In an optical encoder, a lamp shines through a turning glass disc onto a chip. This part aims the lamp, keeps dust from the disc and supports the main board. Origin on the shaft axis at the base's face, mm.

- Base posts: 4.8 wide, 6.5 high, at (±18, 0), with holes for 2.2 tapping screws that come through the main board.
- Main board: 44 across, underside at z = 9.5.
- Lamp: under the board at (0, −11); body 4.7, rim 5.4 x 0.3, lens down to z = 4.1.
- Disc: 26 across, z = 2 to 3. Hub: 14 across, up to z = 8.5.
- Detector board: reaches 20 from the axis.
- Socket: 11.4 x 2.1 at (0, −17.5), hanging from the main board to z = 5.1.
- The outer cover leaves 25 mm of radius, and two screw heads beside the base leave 22.2.
- Up to 120 °C; 100,000 a year.

One moulding can be wall, lamp seat and spacer at once. PBT-GF30 V0 stays stiff at the encoder's heat and is injection moulded, parted at the top.

A ring 44 mm across and 9.5 high stands between base and main board and closes the disc in. Its wall is 1.5 mm at the top, with 1° of draft, and still clears the detector board.

Two lugs, 3 mm thick, reach inward and lie on the posts. The screws therefore clamp board, lug and post in one line and do not bend the ring.

A bridge, also 3 mm thick, carries the lamp. Its underside is 3.5 mm above the disc, and its end stops 0.6 short of the hub. The lamp sits in a 4.9 mm hole with a 5.6 mm counterbore for its rim, so it has 0.2 mm of play and rests flush under the board. A window of 12.2 x 2.9 lets the socket through.

CAD program (CadQuery, mm):

```python
"""Emitter holder. A dust ring round the disc, with a bridge for the emitter and two lugs that lie on the base's posts"""

from math import hypot, radians, sqrt, tan
import cadquery as cq

DRAFT = 1
LEAD_IN = 0.3
POST_X = 18
POST_D = 4.8
POST_H = 6.5
BOARD_HOLE_D = 2.8
HOLDER_D, HOLDER_WALL, HOLDER_H, LAMP_BRIDGE_W, LAMP_BRIDGE_AT = 44, 1.5, 9.5, 15.6, 15.4
TRACK_R = 11
STRIP_PINS = 9
STRIP_PITCH = 1.27
STRIP_Y = -17.5
STRIP_W = 2.1
LED_D = 4.7
LED_RIM_D = 5.4
LED_RIM_H = 0.3
LED_PLAY = 0.2
INSIDE_R = 0.5

POSTS = [(-POST_X, 0), (POST_X, 0)]


def slant(height, angle):
    return height * tan(radians(angle))


top, inside = cq.Workplane("XY", origin=(0, 0, HOLDER_H)), HOLDER_D / 2 - HOLDER_WALL
lean, root = slant(HOLDER_H, DRAFT), inside + HOLDER_WALL / 2


def lug(angle, reach, width):
    """A round-ended lug from the middle of the ring's wall inwards; its sides lean in towards the underside."""
    half = width / 2
    foot = sqrt(root**2 - half**2)
    return (
        cq.Workplane("XY", origin=(0, 0, HOLDER_H))
        .moveTo(foot, half)
        .lineTo(reach, half)
        .threePointArc((reach - half, 0), (reach, -half))
        .lineTo(foot, -half)
        .threePointArc((root, 0), (foot, half))
        .close()
        .extrude(POST_H - HOLDER_H, taper=DRAFT)
        .rotate((0, 0, 0), (0, 0, 1), angle)
    )


def is_inside_corner(edge):
    """Whether an edge is one where a lug meets the ring's inner wall."""
    c = edge.Center()
    return POST_H - 0.1 < c.z < HOLDER_H - 0.1 and hypot(c.x, c.y) > inside - 0.7


holder = (
    cq.Workplane("XZ")
    .polyline([
        (inside + lean + LEAD_IN, 0),
        (HOLDER_D / 2 - lean, 0),
        (HOLDER_D / 2, HOLDER_H),
        (inside, HOLDER_H),
        (inside + lean, LEAD_IN),
    ])
    .close()
    .revolve(360, (0, 0, 0), (0, 1, 0))
)
for angle, reach, width in ((0, POST_X, POST_D), (180, POST_X, POST_D), (270, LAMP_BRIDGE_AT, LAMP_BRIDGE_W)):
    holder = holder.union(lug(angle, reach, width))
holder = holder.edges().filter(is_inside_corner).fillet(INSIDE_R)

# window for the strip socket
window = (
    cq.Workplane("XY")
    .box(STRIP_PINS * STRIP_PITCH + 0.8, STRIP_W + 0.8, HOLDER_H, centered=(True, True, False))
    .edges("|Z")
    .fillet(0.5)
    .translate((0, STRIP_Y, 0))
)
holder = holder.cut(window)
holder = holder.copyWorkplane(top).pushPoints(POSTS).hole(BOARD_HOLE_D)
holder = (
    holder.copyWorkplane(top)
    .pushPoints([(0, -TRACK_R)])
    .cboreHole(LED_D + LED_PLAY, LED_RIM_D + LED_PLAY, LED_RIM_H + LED_PLAY)
)

result = holder
```
